This frame holds one joint drive in a walking exoskeleton's thigh. Datum: joint axis x = y = 0, y up the leg, z outward; mm.

- Covers meet z 20 and 48 around a 70 radius disc and a limb, x −55 to 70, down to y −184. M3 at (−49,−40), (−12,63), (64,−30), (−20,−164), (0,−28) outside; (−48,−126), (65,−30), (65,−85) inside
- Gear: 110 diameter, seated at z 44, pilot bore 62, eight M4 on 100, first at 7.5°
- Motor at (−14,−100): stator 69, z 25–43.5, air gap 0.5; cap at z 24, three M3 at radius 38.5, 30/150/270°
- Bearings 19 × 5 on both axes, from z 42
- Idler: M5 at (7.1,−64.6)
- Stop pin: 10, radius 63, 323°
- Encoder head: two M3, 14 apart, radius 62, 300°
- Slide shoes, both faces: M5 at x 28.5/51.5, y −109/−144; M8 stud (40,−132)
- Cuff: M5 (−6,−144), M6 (4,−144)
- Board: three M3, y −165.5, x −44.5/7.5/59.5, z 38
- 115 N m; 200 yearly

Two shafts, a gear and a belt have to stay in line under 115 N m, so one piece of 7075 carries them all. It is milled from plate to 28 mm thick. The stator and bearing seats are bored in one set-up, because a 0.5 mm air gap leaves little room for error between them.

The gear stands on a 4 mm web. Its eight screws share 115 / (0.05 × 8) = 290 N each, and are countersunk from outside so that the belt runs clear. Behind the motor and the board the web is 3 mm, and the rim is 2.5 mm. Windows through the web save mass. Pocket corners of 4.2 mm let an 8 mm cutter reach the deep floors.

The stop pin takes 115 / 0.063 = 1.8 kN, so a solid land surrounds it through the full 28 mm. Each bearing seat is 0.01 mm under size for a press fit, and ends at a 16.5 mm lip that holds the outer ring.

The model, in build123d:

```python
"""Housing."""

import math
from functools import cache
from build123d import *

KNEE_ANGLES = (0, 106)
PITCH = {3: 0.5, 4: 0.7, 5: 0.8, 6: 1.0, 8: 1.25}
CLEAR = {3: 3.4, 4: 4.5, 5: 5.5, 6: 6.6, 8: 9}
SUNK_HEAD = 2.24  # ISO 10642, times the thread
LEAD_IN, PIN_GRIP = 0.4, 0.02
DISC_R, HALF_LENGTH, REAR_EDGE = 70, 184, -55
BAND_Z = (20, 48)
RIM = 2.5
WEB_Z = 45
POCKET_R = 4.2
OUTER_SCREWS = [(-49, -40), (-12, 63), (64, -30), (-20, -164)]
RING_SCREW = (0, -28)
INNER_SCREWS = [(-48, -126), (65, -30), (65, -85)]
BAR_X = 40
BAR_SCREWS = [(BAR_X + x, y) for y in (-109, -144) for x in (-11.5, 11.5)]
LOCK_Y = -132
CUFF_POSTS = [(-6, -144), (4, -144)]  # the guide's screw and the lever's stud
MOTOR_AT = (-14, -100)
STATOR_D = 69
STACK_Z = (29.5, 39.5)
CAP_Z, CAP_R, CAP_SCREW_R, CAP_ANGLES = (20, 24), 37, 38.5, (30, 150, 270)
BEARING_D = 19
BEARING_W = 5
BEARING_LIP = 16.5
BEARING_SEAT = BEARING_D - 0.01
WEB_BEARING_Z = 42
GEAR_D = 110
GEAR_Z = (17.5, 44)
GEAR_PILOT = 62
GEAR_BOLTS = 100
BOLT_COUNT = 8
CLOCK = 300
STOP_R = 63
STOP_D = 10
STOP_ANGLE = 270 + KNEE_ANGLES[1] / 2
IDLER_THROW = 3
IDLER_ON_BELT = (60, 16)
READER_R, READER_PITCH, READER_Z = 62, 14, (20, 26)
DRIVER_AT = (7.5, -165.5)
DRIVER_Z = 38
DRIVER_HOLES = [(-52, 0), (0, 0), (52, 0)]
ON_END = (Align.CENTER, Align.CENTER, Align.MIN)
CUT = Mode.SUBTRACT


def polar(r, angle, about=(0, 0)):
    return about[0] + r * math.cos(math.radians(angle)), about[1] + r * math.sin(math.radians(angle))


def circle_of(d, count, start=0, about=(0, 0)):
    return [polar(d / 2, start + 360 * k / count, about) for k in range(count)]


def boss(d, z0, z1, at=((0, 0),), mode=Mode.ADD):
    with Locations(*[(x, y, min(z0, z1)) for x, y in at]):
        Cylinder(d / 2, abs(z1 - z0), align=ON_END, mode=mode)


def bore(d, z0, z1, at=((0, 0),)):
    boss(d, z0, z1, at, CUT)


def countersink(d, big, z, way, at=((0, 0),)):
    """A 90 degree cone from big at the face z to d, going up (1) or down (-1) into the piece."""
    with Locations(*[Pos(x, y, z) * Rot(0 if way > 0 else 180, 0, 0) for x, y in at]):
        Cone(big / 2, d / 2, (big - d) / 2, align=ON_END, mode=CUT)


def seat(d, mouth, floor, at=((0, 0),)):
    """A bore that fits, with its lead-in."""
    bore(d, mouth, floor, at)
    countersink(d, d + 2 * LEAD_IN, mouth, floor - mouth, at)


def tapped(m, mouth, end, at=((0, 0),)):
    """A blind thread, and the tap drill's hole two pitches beyond it."""
    bore(m, mouth, end, at)
    bore(round(m - PITCH[m] + 0.01, 1), end, end + math.copysign(2 * PITCH[m], end - mouth), at)


def sunk(m, mouth, end, at):
    """A clearance hole for a countersunk screw."""
    bore(CLEAR[m], mouth, end, at)
    countersink(CLEAR[m], SUNK_HEAD * m, mouth, end - mouth, at)


def slot(a, b, width):
    """In a sketch: a slot between two centres."""
    with Locations(((a[0] + b[0]) / 2, (a[1] + b[1]) / 2)):
        SlotCenterToCenter(math.dist(a, b), width, rotation=math.degrees(math.atan2(b[1] - a[1], b[0] - a[0])))


def patch(x0, x1, y0, y1, r=0, mode=Mode.ADD):
    """In a sketch: a rectangle between its edges."""
    with Locations(((x0 + x1) / 2, (y0 + y1) / 2)):
        if r:
            RectangleRounded(abs(x1 - x0), abs(y1 - y0), r, mode=mode)
        else:
            Rectangle(abs(x1 - x0), abs(y1 - y0), mode=mode)


def dots(d, at, mode=Mode.ADD):
    with Locations(*at):
        Circle(d / 2, mode=mode)


def corner(before, at, after):
    """Where the arc of the corner (x, y, r) starts and ends, its centre, and how far it turns to the left."""
    a, b, c = (Vector(*p[:2]) for p in (before, at, after))
    u, v = (b - a).normalized(), (c - b).normalized()
    turn = math.atan2(u.cross(v).Z, u.dot(v))
    reach = at[2] * math.tan(abs(turn) / 2)
    return b - u * reach, b + v * reach, b - u * reach + Vector(-u.Y, u.X) * math.copysign(at[2], turn), turn


def outline(points):
    """A face with straight sides; a point (x, y, r) is a rounded corner."""
    arcs = [corner(points[k - 1], p, points[(k + 1) % len(points)]) if len(p) > 2 else (Vector(*p), Vector(*p), None, 0) for k, p in enumerate(points)]
    edges = []
    for (_, last, _, _), (start, end, centre, _) in zip(arcs[-1:] + arcs, arcs):
        if (start - last).length > 1e-6:
            edges.append(Edge.make_line(last, start))
        if centre is not None:
            edges.append(Edge.make_three_point_arc(start, centre + ((start + end) / 2 - centre).normalized() * (start - centre).length, end))
    face = Face(Wire(edges))
    return face if face.normal_at().Z > 0 else -face


def round_corners(sketch, r, inside=False):
    """The sketch with its outside corners (or its inside ones) rounded to r."""
    faces = []
    for face in sketch.faces():
        points = []
        for vertex in face.vertices():
            if (wanted := corner_is_inside(face, vertex)) is not None and wanted == inside:
                points.append(vertex)
        faces.append(face.fillet_2d(r, points) if points else face)
    return Sketch(faces)


def blended(sketch, r):
    """The sketch as an end mill of that radius leaves it from outside."""
    return Sketch([Face(sketch.face().outer_wire().offset_2d(r).offset_2d(-r))])


def corner_is_inside(face, vertex):
    at = Vector(vertex)
    ways = [e.tangent_at(0) if (e.position_at(0) - at).length < 1e-4 else -e.tangent_at(1) for e in face.edges() if min((e.position_at(t) - at).length for t in (0, 1)) < 1e-4]
    if len(ways) != 2 or (ways[0] + ways[1]).length < 0.02:
        return None
    return not face.is_inside(at + (ways[0] + ways[1]).normalized() * 0.05)


def layer(sketch, z0, z1, mode=Mode.ADD, plane=Plane.XY):
    """Extrudes a sketch between two heights."""
    extrude([f.moved(Location(plane.offset(z0))) for f in sketch.faces()], amount=z1 - z0, dir=plane.z_dir, mode=mode)


BELT_WAY = math.degrees(math.atan2(MOTOR_AT[1], MOTOR_AT[0]))
IDLER_AT = polar(IDLER_ON_BELT[0], BELT_WAY, polar(IDLER_ON_BELT[1], BELT_WAY + 90))
IDLER_SCREW = polar(IDLER_THROW, BELT_WAY, IDLER_AT)
STOP_PIN_AT = polar(STOP_R, STOP_ANGLE)
CAP_SCREWS = [polar(CAP_SCREW_R, a, MOTOR_AT) for a in CAP_ANGLES]
GEAR_SCREWS = circle_of(GEAR_BOLTS, BOLT_COUNT, CLOCK + 180 / BOLT_COUNT)
READER_SCREWS = [polar(side * READER_PITCH / 2, CLOCK + 90, polar(READER_R, CLOCK)) for side in (-1, 1)]
DRIVER_SCREWS = [(DRIVER_AT[0] + x, DRIVER_AT[1] + y) for x, y in DRIVER_HOLES]
LEAD_NOTCH, LEAD_W, LEAD_Z = 250, 8.4, STACK_Z[0] + 1  # where the motor's leads leave its cup
LEAD_WAY = [polar(r, LEAD_NOTCH, MOTOR_AT) for r in (28, 56)]


@cache
def thigh_outline(inset=0, end=-HALF_LENGTH):
    with BuildSketch() as s:
        Circle(DISC_R - inset)
        patch(REAR_EDGE + inset, DISC_R - inset, end + inset, 0)
    return s.sketch


@cache
def make_housing():
    """Half a thigh: it carries one gear, its motor and its driver. The inside faces -Z."""
    z0, z1 = BAND_Z
    edge = DISC_R + 5
    with BuildSketch() as stop_land:
        add(outline([polar(50, STOP_ANGLE - 10), polar(72, STOP_ANGLE - 8), (edge, -48), (edge, -23), (45, -23)]))
        Circle(GEAR_D / 2 + 0.5, mode=CUT)
    with BuildSketch() as windows:
        patch(32, DISC_R - 12, -99, -63, 8)
        for x0, x1 in ((REAR_EDGE + 15, 0), (15, DISC_R - 17)):
            patch(x0, x1, 7 - HALF_LENGTH, BAR_SCREWS[2][1] - 10, 8)
        dots(2 * CAP_R + 16, [MOTOR_AT], CUT)
        patch(OUTER_SCREWS[3][0] - 6, OUTER_SCREWS[3][0] + 6, OUTER_SCREWS[3][1] - 4.5, BAR_SCREWS[2][1], 5.9, CUT)
    with BuildSketch() as gear_room:
        add(thigh_outline(RIM, BAR_SCREWS[0][1] + 5 - RIM))
        dots(2 * CAP_R + 1, [MOTOR_AT], CUT)
        add(outline([(-edge, -66), (-30, -76), (10, -76), polar(9, 0, CAP_SCREWS[0]), (20, -110), (-edge, -110)]), mode=CUT)
        add(outline([polar(24, 190, IDLER_SCREW), (*polar(8.5, 70, IDLER_SCREW), 6), polar(24, 310, IDLER_SCREW)]), mode=CUT)
        add(stop_land.sketch, mode=CUT)
        dots(11, INNER_SCREWS[2:], CUT)
    with BuildSketch() as over_gear:
        add(gear_room.sketch)
        dots(11, OUTER_SCREWS[:2], CUT)
    with BuildSketch() as rooms:
        patch(24, DISC_R - RIM, BAR_SCREWS[2][1] + 5, BAR_SCREWS[0][1] - 5, POCKET_R)
        add(outline([(*q, POCKET_R) for q in ((REAR_EDGE + RIM, RIM - HALF_LENGTH), (DISC_R - RIM, RIM - HALF_LENGTH), (DISC_R - RIM, BAR_SCREWS[2][1] - 5), (-24, BAR_SCREWS[2][1] - 5),
                                              (-24, -139), (REAR_EDGE + RIM, INNER_SCREWS[0][1] - 4))]))
    with BuildSketch() as under_board:
        add(rooms.sketch)
        dots(7, DRIVER_SCREWS[1:2], CUT)
        for x, y in DRIVER_SCREWS[::2]:
            patch(x - math.copysign(3.5, x), 2 * x, y - 3.5, y + 3.5, 3.4, CUT)
    with BuildSketch() as cap_room:
        dots(2 * CAP_R + 1, [MOTOR_AT])
        for at in CAP_SCREWS:
            slot(MOTOR_AT, at, 9)
    with BuildSketch() as notch:
        slot(*LEAD_WAY, LEAD_W)
    with BuildSketch() as reader_pad:
        slot(*READER_SCREWS, 9)
        slot(READER_SCREWS[1], STOP_PIN_AT, 9)
        add(stop_land.sketch)
        add(thigh_outline(RIM - 1), mode=Mode.INTERSECT)
    with BuildPart() as p:
        layer(round_corners(thigh_outline(), 8, inside=True), z0, z1)
        layer(round_corners(gear_room.sketch, POCKET_R), z0, DRIVER_Z, CUT)
        layer(round_corners(over_gear.sketch, POCKET_R), DRIVER_Z, GEAR_Z[1], CUT)
        layer(rooms.sketch, z0, DRIVER_Z, CUT)
        layer(round_corners(under_board.sketch, POCKET_R), DRIVER_Z, WEB_Z, CUT)
        boss(GEAR_PILOT - 0.04, WEB_BEARING_Z, WEB_Z)
        layer(blended(reader_pad.sketch, POCKET_R), READER_Z[1], WEB_Z)
        boss(8, DRIVER_Z + 1, WEB_Z, OUTER_SCREWS[3:])
        layer(blended(cap_room.sketch, 3), z0, CAP_Z[1], CUT)
        seat(STATOR_D, CAP_Z[1], STACK_Z[1], [MOTOR_AT])
        bore(STATOR_D - 2, STACK_Z[1], WEB_Z, [MOTOR_AT])
        boss(BEARING_D + 7, WEB_BEARING_Z, WEB_Z, [MOTOR_AT])
        layer(notch.sketch, z0, LEAD_Z, CUT)
        layer(round_corners(windows.sketch, POCKET_R), GEAR_Z[1], z1, CUT)
        seat(STOP_D - PIN_GRIP, z0, z1, [STOP_PIN_AT])
        seat(BEARING_SEAT, WEB_BEARING_Z, WEB_BEARING_Z + BEARING_W, [(0, 0), MOTOR_AT])
        bore(BEARING_LIP, WEB_Z, z1, [(0, 0), MOTOR_AT])
        sunk(4, z1, GEAR_Z[1], GEAR_SCREWS)
        tapped(3, CAP_Z[1], CAP_Z[1] + 8, CAP_SCREWS)
        tapped(3, READER_Z[1], READER_Z[1] + 8, READER_SCREWS)
        tapped(3, DRIVER_Z, DRIVER_Z + 6, DRIVER_SCREWS)
        tapped(3, z0, z0 + 8, INNER_SCREWS)
        tapped(3, z1, z1 - 7, OUTER_SCREWS)
        bore(3, WEB_BEARING_Z, z1, [RING_SCREW])
        tapped(5, z1, z1 - 11, [IDLER_SCREW])
        tapped(5, z0, z0 + 12, CUFF_POSTS[:1])
        bore(CLEAR[6], z0, z1, CUFF_POSTS[1:])
        bore(5, z0, z1, BAR_SCREWS)
        bore(CLEAR[8], z0, z1, [(BAR_X, LOCK_Y)])
    return p.part


result = make_housing()
```
